A robot's flat arm has a service opening at each end, through which a fitter reaches the gear's screws. Each opening needs a lid.

- The opening is a 40 mm bore in a flat face. The arm's end is round about the same axis, with 44.5 mm of flat radius.
- At one end, twelve sunk screw heads lie on an 80 mm circle in 7.5 mm holes; dust must stay out of them too. One lid should suit both ends.
- An O-ring, 43 mm bore and 1.5 mm thick, lies in a groove 1.15 mm deep round the bore and must be pressed flat.
- Three M3 threads on a 52 mm circle, at 0°, 120° and 240°.
- No pressure, only splashed grease within and dust outside.
- Keep within 10 mm of the face.
- 2,000 a year, two per robot.

The lid has to seal a bore and hide a ring of screw holes. Those holes reach out to 40 + 3.75 = 43.75 mm from the axis, and the flat ends at 44.5 mm. A plain disc of 88 mm diameter covers them and stays on the flat.

I cut it by laser from 1 mm DC01 sheet. It is flat, so no bending or machining follows, and the groove for the O-ring is already in the arm. Pulled down onto the face, the disc squeezes the ring by 0.35 mm.

Three 3.4 mm holes match the threads. They lie outside the O-ring, so the screws need no seals of their own. The disc has no front or back and fits either end. It is tumbled to take off the cut edge, then painted against rust.

CAD program (build123d, mm):

```python
"""Access cap."""

import math
from build123d import *

def polar(radius, angle, x=0):
    return x + radius * math.cos(math.radians(angle)), radius * math.sin(math.radians(angle))


def circle_of(pcd, count, start=0, x=0):
    return [polar(pcd / 2, start + k * 360 / count, x) for k in range(count)]


CLEAR = {3: 3.4, 4: 4.5, 5: 5.5, 8: 9}
CAP_D, CAP_T, CAP_PCD = 88, 1, 52


def above(z, spots):
    """Places on a face that looks up."""
    return [Pos(x, y, z) for x, y in spots]


CENTRE = [(0, 0)]
UP, DOWN = (Align.CENTER, Align.CENTER, Align.MIN), (Align.CENTER, Align.CENTER, Align.MAX)


def holes(places, d, depth):
    with Locations(*places):
        Cylinder(d / 2, depth, align=DOWN, mode=Mode.SUBTRACT)


def cap_screws(x=0):
    return circle_of(CAP_PCD, 3, 0, x)


d = CAP_D
thickness = CAP_T
bore = 0
screws = cap_screws()

with BuildPart() as disc:
    Cylinder(d / 2, thickness, align=UP)
    if bore:
        holes(above(thickness, CENTRE), bore, thickness)
    holes(above(thickness, screws), CLEAR[3], thickness)

result = disc.part
```
